Take the side load off a hydraulic rod. A bronze roller of 29.9 mm, 14 mm wide, sits on each side of the rod's end and needs a straight track. Measure from the roller's centre with the rod fully in: it travels 300 mm forward. The cylinder's piston is the end stop, and its full force must never reach the track.

Your part lies against the flat inner wall of a 120 mm high tube, which reaches from 49 mm below the roller's centre to 71 mm above. The tube has 6.6 mm holes at 71 mm behind and 286 mm ahead of the datum, each 23 mm above and below the line, reached only from outside. The rod's fork is 40 mm from the wall. A welded plate starts 356 mm ahead.

Load: 2 kN up or down, anywhere along the travel. Dry, covered. Two per machine, 40 a year.

A closed slot guides the roller both up and down in one piece. The bar is 417 x 64 x 15 mm, in C45 so that the track wears slowly, and blackened.

The laser cuts the outline and leaves stock in the slot. That is milled to 30 mm, because the roller has only 0.1 mm of play and a laser edge is too rough to roll on.

The slot's end centres are 304 mm apart. This leaves 2 mm beyond the roller at each end, so the piston always bottoms first.

Above and below the slot stand rails 17 mm high. With fixed ends, 2 kN bends one most when the roller is a third of the way along: 2,000 x 304 x 4 / 27 = 90,000 N mm on 15 x 17² / 6 = 722 mm³, or 125 MPa. C45 yields at about 340 MPa.

Four M6 threads go right through the bar, since the screws can only come from outside the tube. The 15 mm thickness covers the whole roller.

The part in FreeCAD (millimetres):

```python
"""Guide bar. Takes the side load off the rod. The slot is longer than the stroke, so the stall force stays in the cylinder.

Drawn with x forward and y up. The roller's centre with the rod fully in is at x = -491, y = 0.
"""

import FreeCAD as App
import Part
from FreeCAD import Vector

SIDES = (-1, 1)  # below, above the roller's line
M6 = 6
STROKE = 300
CYLINDER_X, CYLINDER_CLOSED = -1020, 529
HOME_X = CYLINDER_X + CYLINDER_CLOSED  # roller's centre with the rod in
GUIDE_T, GUIDE_H, GUIDE_X, GUIDE_SCREWS_X, GUIDE_SCREWS_Z = 15, 64, (-577, -160), (-562, -205), 23
SLOT_W = 30
SLOT_SPARE = 2


def slot(x0, x1, width, z, height):
    """A slot along x, from centre to centre of its round ends."""
    r = width / 2
    edges = [
        Part.LineSegment(Vector(x0, -r, z), Vector(x1, -r, z)).toShape(),
        Part.Arc(Vector(x1, -r, z), Vector(x1 + r, 0, z), Vector(x1, r, z)).toShape(),
        Part.LineSegment(Vector(x1, r, z), Vector(x0, r, z)).toShape(),
        Part.Arc(Vector(x0, r, z), Vector(x0 - r, 0, z), Vector(x0, -r, z)).toShape(),
    ]
    return Part.Face(Part.Wire(edges)).extrude(Vector(0, 0, height))


GUIDE_SCREWS = [(x, k * GUIDE_SCREWS_Z) for x in GUIDE_SCREWS_X for k in SIDES]
SLOT_X = (HOME_X - SLOT_SPARE, HOME_X + STROKE + SLOT_SPARE)

bar = Part.makeBox(GUIDE_X[1] - GUIDE_X[0], GUIDE_H, GUIDE_T, Vector(GUIDE_X[0], -GUIDE_H / 2, -GUIDE_T / 2))
corners = [e for e in bar.Edges if abs(e.BoundBox.ZLength - GUIDE_T) < 0.01]
bar = bar.makeFillet(4, corners)

bar = bar.cut(slot(SLOT_X[0], SLOT_X[1], SLOT_W, -GUIDE_T / 2 - 1, GUIDE_T + 2))

# Tapped holes down through the plate
for x, y in GUIDE_SCREWS:
    bar = bar.cut(Part.makeCylinder(M6 / 2, GUIDE_T + 2, Vector(x, y, -GUIDE_T / 2 - 1)))

result = bar
Part.show(result)
```
